- Purpose: line the centre of a robot joint so that an 18 mm bundle of hoses and cables can pass, and carry the output's angle to an encoder at the rear.
- Datum: the seat in the output flange; distances run rearward.
- Flange: 44 mm recess, 3.2 mm deep ahead of the datum; 24.4 mm bore behind it for 7.8 mm; six M3 threads on 36 mm; a face O-ring of 26 mm.
- Motor shaft: 23 mm bore from 12.5 to 92.2 mm, at up to 3,500 rpm. Its seal, for a 22 mm shaft, runs on the tube from 8.5 to 12.5 mm.
- Encoder hub: 22.03 mm bore, to 107.7 mm. It needs a stop at 94.2 mm and a seat for an M3 set screw at 97.5 mm.
- Rear seal: for 22 mm, from 108.7 to 112.7 mm. The cover's face is at 113.2 mm.
- Side load: 250 N at 105.7 mm.
- Open to splashes at both ends; 1,000 a year.

The seals fix 22 mm outside, and a 1 mm wall leaves a 20 mm bore for the bundle. Stainless 304 stands the splashes. The tube is turned from hollow bar against a tailstock and ground. The track under the fast seal sees π × 0.022 × 3,500 / 60 = 4 m/s, so it should be hard chromed.

A 3 mm collar, 43.98 mm across, fits the recess and sits below the output face. Six countersunk screws hold it. The side load bends the root with 250 × 0.1057 = 26 Nm, or 4 × 26 / (6 × 0.036) = 480 N on the worst screw. A neck tapers from 24 to 22 mm over 3 mm. Where it ends, the plain tube sees about 77 MPa.

A 1.2 mm snap ring in a groove at 93 mm gives the hub its stop at 94.2 mm, and a shallow flat takes the set screw. Both leave 0.6 mm of wall, so the set screw must be tightened lightly. The tube ends 0.3 mm below the cover's face.

The part in OpenSCAD (millimetres):

```openscad
/*
Through tube. Screwed to the output by its collar; a snap ring's groove and a flat place the encoder's hub.

z runs rearward along the axis; the datum, the seat in the output flange, is at z = -9.2.
*/

$fn = 192;

SNUG = 0.02;                    // off the collar's diameter, so that it enters the flange's recess by hand
SEAM = 0.1;                     // by which the groove is wider than the snap ring
EDGE = 0.3;
LEAD = 0.5;
M3_CLEAR = 3.4;
M3_CONE_D = 6.8;
PORT_ANGLE = 238;
TUBE_D = 22;
TUBE_BORE = 20;
TUBE_END_Z = 103.7;
GEAR_LENGTH = 29.4;
SHIELD_Z = 28;
SPLINE_Z = SHIELD_Z - GEAR_LENGTH;
FLANGE_T = 11;
FLANGE_Z = SPLINE_Z - FLANGE_T;
TUBE_COLLAR_D = 44;
TUBE_COLLAR = 3;
TUBE_NECK_D = 24;
TUBE_NECK = 3;
TUBE_Z = FLANGE_Z + 0.2;
TUBE_SEAT_Z = TUBE_Z + TUBE_COLLAR;
TUBE_PCD = 36;
TUBE_SCREWS = 6;
DISC_Z = 83.8;
SET_SCREW_Z = 88.3;
TUBE_FLAT_R = 10.6;
TUBE_FLAT_W = 4;
STOP_GROOVE_D = 21.2;
STOP_T = 1.2;
eps = 0.01;

function toward(from, to, distance) = from + (to - from) * distance / norm(to - from);

// Points (radius, z) of a turned contour. A corner is [diameter, z], or [diameter, z, chamfer].
function contour(corners) =
    let (n = len(corners), points = [for (c = corners) [c[0] / 2, c[1]]])
    [for (k = [0 : n - 1])
        each len(corners[k]) == 2
            ? [points[k]]
            : [for (other = [points[(k + n - 1) % n], points[(k + 1) % n]])
                toward(points[k], other, corners[k][2])]];

// A ring to cut a groove with.
module band(bore, outside, start, end) {
    rotate_extrude()
        translate([bore / 2, start])
            square([(outside - bore) / 2, end - start]);
}

// A countersunk hole, upward from z = 0.
module countersunk_hole(d, cone_d, depth) {
    translate([0, 0, -eps])
        cylinder(d = d, h = depth + 2 * eps);
    translate([0, 0, -eps])
        cylinder(r1 = cone_d / 2 + eps, r2 = d / 2, h = (cone_d - d) / 2 + eps);
}

THROUGH_TUBE = [
    [TUBE_BORE, TUBE_Z, 2 * LEAD],
    [TUBE_COLLAR_D - SNUG, TUBE_Z, EDGE],
    [TUBE_COLLAR_D - SNUG, TUBE_SEAT_Z, EDGE],
    [TUBE_NECK_D, TUBE_SEAT_Z],
    [TUBE_D, TUBE_SEAT_Z + TUBE_NECK],
    [TUBE_D, TUBE_END_Z, EDGE],
    [TUBE_BORE, TUBE_END_Z, EDGE]
];

difference() {
    rotate_extrude()
        polygon(contour(THROUGH_TUBE));

    // snap ring's groove
    band(STOP_GROOVE_D, TUBE_D + 1, DISC_Z, DISC_Z + STOP_T + SEAM);

    // flat, square to the set screw's line
    rotate([0, 0, PORT_ANGLE])
        translate([TUBE_FLAT_R, -TUBE_D / 2, SET_SCREW_Z - TUBE_FLAT_W / 2])
            cube([1, TUBE_D, TUBE_FLAT_W]);

    // collar's screws
    for (k = [0 : TUBE_SCREWS - 1])
        rotate([0, 0, 360 * k / TUBE_SCREWS])
            translate([TUBE_PCD / 2, 0, TUBE_Z])
                countersunk_hole(M3_CLEAR, M3_CONE_D, TUBE_COLLAR);
}
```
